- Closes a hollow float for good, and is the foot on which the float lands.
- Datum: the floor of the cup in which the float moves. This part's foot is at 4 mm with the float up, and at 0 with it down.
- The float is polypropylene, 30.5 mm outside with a 24 mm bore. Its open lower rim is 7 mm above the floor when the float is up.
- In the middle of the floor is an 8 mm inlet. Air must still get in, and coolant out, while the float lies on it.
- The joint must stay tight under 20.7 bar from outside, in water-glycol at 60 °C.
- Little weight to spare: 3 g at most.
- 2,000 a year.

Polypropylene welds to polypropylene, so this is a turned disc of the same stuff, spin welded to the float's rim with no glue to age in hot glycol.

The flange is 30.5 across and 3 thick, flush with the float's side. A spigot of 23.8 stands 2 mm up into the bore and keeps the two in line while they spin; its edge is chamfered by 0.5 to find the bore. At a full 24 it would have no play in the bore of 24, and would bind and melt there before the rim does; 0.2 mm of play lets it spin freely.

Lying flat, the disc would cover the inlet. A channel, 5 wide and 1.5 deep, is milled right across the foot, so the inlet stays open to both sides through 15 mm².

That leaves 3.5 mm across the hollow. At 20.7 bar I estimate 0.75 x 2.07 x (12 / 3.5)² = 18 MPa there, which is high for hot polypropylene and has to be proved by test. The piece weighs 2.6 g.

The part in CadQuery (millimetres):

```python
"""Float base, drawn with the float up; the cup's floor, the brief's datum, is at z = 11."""

import cadquery as cq

CUP = 36
CUP_FLOOR = 11
FLOAT = 30.5
FLOAT_DROP = 4
FLOAT_CHANNEL = (5, 1.5)
FLOAT_BORE = 24
BASE_FLANGE = 3
BASE_THICK = 5
BASE_SPIGOT = FLOAT_BORE - 0.2  # play, so that the rim melts and not the bore
FLOAT_FOOT = CUP_FLOOR + FLOAT_DROP
FLOAT_RIM = FLOAT_FOOT + BASE_FLANGE
BASE_OUT = [(FLOAT, FLOAT_FOOT), (FLOAT, FLOAT_RIM), (BASE_SPIGOT, FLOAT_RIM), (BASE_SPIGOT, FLOAT_FOOT + BASE_THICK - 0.5),
            (BASE_SPIGOT - 1, FLOAT_FOOT + BASE_THICK)]

base = (
    cq.Workplane("XZ")
    .polyline([(d / 2, z) for d, z in BASE_OUT] + [(0, FLOAT_FOOT + BASE_THICK), (0, FLOAT_FOOT)])
    .close()
    .revolve(360, (0, 0), (0, 1))
)

# keeps the inlet open when the float lies on it
channel = cq.Workplane("XY", origin=(0, 0, FLOAT_FOOT)).box(CUP, FLOAT_CHANNEL[0], 2 * FLOAT_CHANNEL[1])

result = base.cut(channel)
```
